Staff refill a robot's disinfectant tank through a hole in its shoulder cover. This part joins that hole to the pipe below, and spills must stay outside.

- Datum: the pipe's upper end. The pipe is 20 mm across with a 16 mm bore, and is sealed by an O-ring 20 x 2.
- The cover lies from 29 to 32 mm above the datum, with a 41 mm hole on the same axis. The mouth ends flush with its top.
- A sponge ring, 40 x 48 mm and 9 high when free, seals against the cover's underside. It should be squeezed by about a third.
- The pipe moves by -1.2 to +1.6 mm with temperature.
- A plug of 31.7 mm with an O-ring 28 x 2 closes the mouth. It reaches 12 mm in and needs a smooth 32 mm bore.
- Removable by hand once the cover is off.
- Peroxide solution; 300 a year.

Two seals, a ledge and a cone, all round one axis: at 300 a year that is a turned part, from HDPE rod, which stands the peroxide.

Below, a socket of 20.5 mm slips 10 mm over the pipe. Its groove, 23.3 mm across and 2.8 wide, squeezes the 2 mm O-ring to 1.65. That seals, yet the part still pulls off by hand. A 16 mm throat continues the pipe's bore, and a 45 degree cone opens it to 32 mm, so no liquid stays behind.

Above, the 32 mm bore takes the plug, with a lead-in at the mouth for its O-ring. A 40 mm collar passes the cover's hole with 0.5 mm all round and ends flush at 32 mm.

The 48 mm ledge lies at 23 mm, so the sponge ring is squeezed from 9 to 6. As the pipe moves, the gap runs from 4.4 to 7.2 mm and the ring stays in compression.

CAD program (CadQuery, mm):

```python
"""Filler funnel. Plugs over the filler pipe; the shoulder cover keeps it down through a sponge ring, which follows the pipe's growth and keeps spills outside."""

import cadquery as cq

FUNNEL_ROWS = [(10.25, -10), (15, -10), (15, 4), (24, 11), (24, 23), (20, 23), (20, 32), (16.8, 32), (16, 30.5), (16, 12), (8, 4), (8, 0), (10.25, 0)]
FUNNEL_GROOVE = (11.65, -6.4, -3.6)

root_r, z0, z1 = FUNNEL_GROOVE
groove = cq.Workplane("XY").workplane(offset=z0).circle(root_r).extrude(z1 - z0)

result = (
    cq.Workplane("XZ")
    .polyline(FUNNEL_ROWS)
    .close()
    .revolve(360, (0, 0), (0, 1))
    .cut(groove)
)
```
